Upper half of the cover over a tilt drive on a haptic arm's forearm. X runs along the forearm from the elbow, Y to the left, Z up; the roll axis is the line Y = Z = 0.

- Lower half: meets it at Z = 0.
- Motor: 22 mm across, along Y at X 58, from Y -6 to 36, with a 16 mm cap to Y 39. It gets warm.
- Wheel: radius 12.7 mm about X 74, from Y -12 to -17. Its 8 mm shaft leaves at the right; a crank turns there beyond Y -26.
- Frame: M2 threads in a flat at Z 12.7 (X 53.5, Y -9), and in its end at Y -24 (X 65, Z 8.5).
- Forearm cover: ends at X 34, 28 mm across; this part rolls against it.
- Tube flange: 23.2 × 15 mm, on the frame's front at X 88.
- Load: handling only. 80 a year, visible.

This shell only keeps fingers and dust off the drive, so its wall is 1.4 mm. At 80 a year a mould does not pay; it is printed in tough, heat-resistant resin, as the motor warms it, and painted. Printed with its outside away from the supports, it needs little sanding.

With the lower half, the section is 29 mm high, rounded about the wheel's axis and square over the motor. The plain wall would clear the wheel by 0.4 mm, so a round bump of 17.5 mm radius gives it 3.4 mm. The left end is crowned over the motor's cap.

Two M2 countersunk screws hold it. Under each, a pad reaches the frame, so tightening does not bend the wall.

The gaps follow the motion: the right end stops at Y -25.6, 0.4 mm from the crank; a 9 mm hole clears the shaft by 0.5 mm; the neck starts 0.6 mm from the forearm cover. In front, a cut-out leaves the tube flange free.

The part in build123d (millimetres):

```python
"""Cross top."""

import functools
import math
from build123d import *

CLEARANCE = {2: 2.4, 2.5: 2.9, 3: 3.4, 4: 4.5}
SUNK_HEAD = 2.24  # ISO 10642 head, in thread diameters
MODULE = 0.4
PINION_TEETH = 18
WHEEL_TEETH = 62
CENTRES = MODULE * (PINION_TEETH + WHEEL_TEETH) / 2
FRONT_PLATE = (12, 18)
PITCH_FACE = -6
HALF, TOP, CORNER, WALL = 14.5, 31, 9, 1.4
BUMP_R, BUMP_Z = 17.5, (3.5, 13.5)  # over each wheel, from the motor's face
FRAME_HALF = 12.4
SINK = 0.2
HOUSING_NECK = 34
NECK_GAP = 0.6
NECK_D = 27
CRANK_X, CROSS_Y, CROWN_ROWS = 74, (-25.6, 35.5), [(35.5, 0), (38.5, 1.8), (41, 4.6), (42, 7)]  # y, inset
CROSS_SCREW, END_SCREW = (53.5, -9), (65, 8.5)
FLANGE_X = 88
FLANGE_SCREW_Y = 9.3
X, Y, Z = Vector(1, 0, 0), Vector(0, 1, 0), Vector(0, 0, 1)
PITCH_PLANE = Plane((CRANK_X, PITCH_FACE, 0), x_dir=-X, z_dir=-Y)
CROSS_SCREWS = {side: [(Vector(*CROSS_SCREW, side * (HALF - SINK)), side * Z), (Vector(END_SCREW[0], CROSS_Y[0], side * END_SCREW[1]), -Y)] for side in (1, -1)}
LOW = (Align.CENTER, Align.CENTER, Align.MIN)


def boss(d, length, along, *points, mode=Mode.ADD):
    with Locations(*[Plane(p, z_dir=along).location for p in points]):
        Cylinder(d / 2, length, align=LOW, mode=mode)


def bore(d, depth, along, *points):
    boss(d, depth, along, *points, mode=Mode.SUBTRACT)


def block(x, y, z, mode=Mode.ADD):
    with Locations((sum(x) / 2, sum(y) / 2, sum(z) / 2)):
        Box(abs(x[1] - x[0]), abs(y[1] - y[0]), abs(z[1] - z[0]), mode=mode)


def mouth(d, size, along, *points):
    """A 45 degree countersink on a hole of diameter d."""
    with Locations(*[Plane(p, z_dir=along).location for p in points]):
        Cone(d / 2 + size, d / 2, size, align=LOW, mode=Mode.SUBTRACT)


def sunk(d, depth, along, *points):
    """The clearance hole of a countersunk screw."""
    bore(CLEARANCE[d], depth, along, *points)
    mouth(CLEARANCE[d], (SUNK_HEAD * d - CLEARANCE[d]) / 2, along, *points)


def oblong(half, top, corner):
    """Section of a housing: half round about the driven axis, square with round corners over the motor."""
    k = corner * (1 - math.sqrt(0.5))
    return Face(Wire([
        Edge.make_line((half, 0), (half, top - corner)),
        Edge.make_three_point_arc((half, top - corner), (half - k, top - k), (half - corner, top)),
        Edge.make_line((half - corner, top), (corner - half, top)),
        Edge.make_three_point_arc((corner - half, top), (k - half, top - k), (-half, top - corner)),
        Edge.make_line((-half, top - corner), (-half, 0)),
        Edge.make_three_point_arc((-half, 0), (0, -half), (half, 0))]))


def cover_screw_seats(screws, pad):
    """Pads that bear on the frame, and the countersinks through them."""
    for head, out in screws:
        boss(5.6, pad - 0.9, -out, head - out * 0.9)
        sunk(2, pad + 1, -out, head)
        bore(SUNK_HEAD * 2, 2, out, head)


def bump(plane, inset):
    """The round swelling of a housing over its wheel."""
    ring = Solid.make_cylinder(BUMP_R - inset, BUMP_Z[1] - BUMP_Z[0] - 2 * inset, plane.offset(BUMP_Z[0] + inset))
    return ring if inset else ring.fillet(1.8, ring.edges().filter_by(GeomType.CIRCLE))


def cross_plane(y):
    return Plane((CRANK_X, y, 0), x_dir=Z, z_dir=-Y)


NOSE_PAD = ((-12.8, 13.5), 9.4, FLANGE_X + 1.5)  # the flat round the tube flange: y, half height, front


@functools.cache
def cross_skin(inset):
    with BuildPart(mode=Mode.PRIVATE) as skin:
        extrude(cross_plane(CROSS_Y[1]) * oblong(HALF - inset, TOP - inset, CORNER - inset), amount=CROSS_Y[1] - CROSS_Y[0] - inset, dir=-Y)
        fillet(skin.faces().sort_by(Axis.Y)[0].edges(), 2.5 - inset)
        loft([cross_plane(y - inset * k / CROWN_ROWS[-1][1]) * oblong(HALF - inset - k, TOP - inset - k, CORNER - inset - k) for y, k in CROWN_ROWS])
        with BuildSketch():  # the neck flares into the housing
            with BuildLine():
                start, r = HOUSING_NECK + NECK_GAP - inset, NECK_D / 2 - inset
                Polyline((CRANK_X - 20, r + 0.8), (CRANK_X - 20, 0), (start, 0), (start, r), (HOUSING_NECK + 5, r))
                TangentArc((HOUSING_NECK + 5, r), (CRANK_X - 28, r + 0.8), tangent=(1, 0))
                Line((CRANK_X - 28, r + 0.8), (CRANK_X - 20, r + 0.8))
            make_face()
        revolve(axis=Axis.X)
        add(bump(PITCH_PLANE, inset))
        with BuildPart() as pad:
            (right, left), half, front = NOSE_PAD
            block((CRANK_X, front - inset), (right + inset, left - inset), (inset - half, half - inset))
            if not inset:
                fillet(pad.edges(), 1.3)
    return skin.part


side = 1

with BuildPart() as cover:
    add(cross_skin(0))
    add(cross_skin(WALL), mode=Mode.SUBTRACT)
    block((20, 100), (-40, 50), (0, side * 30), Mode.INTERSECT)
    block((FLANGE_X - 3, FLANGE_X + 6), (-FLANGE_SCREW_Y - 2.6, FLANGE_SCREW_Y + 2.6), (-7.9, 7.9), Mode.SUBTRACT)
    bore(9, 4, Y, (CRANK_X, CROSS_Y[0] - 1, 0))
    cover_screw_seats(CROSS_SCREWS[side][:1], HALF - SINK - FRAME_HALF - 0.3)
    cover_screw_seats(CROSS_SCREWS[side][1:], PITCH_FACE - FRONT_PLATE[1] - CROSS_Y[0])
    if side < 0:  # only the lower half has this groove, for a lead under the motor
        bore(2 * (HALF - WALL + 0.5), 4, Y, (CRANK_X - CENTRES, 11, 0))

result = cover.part
```
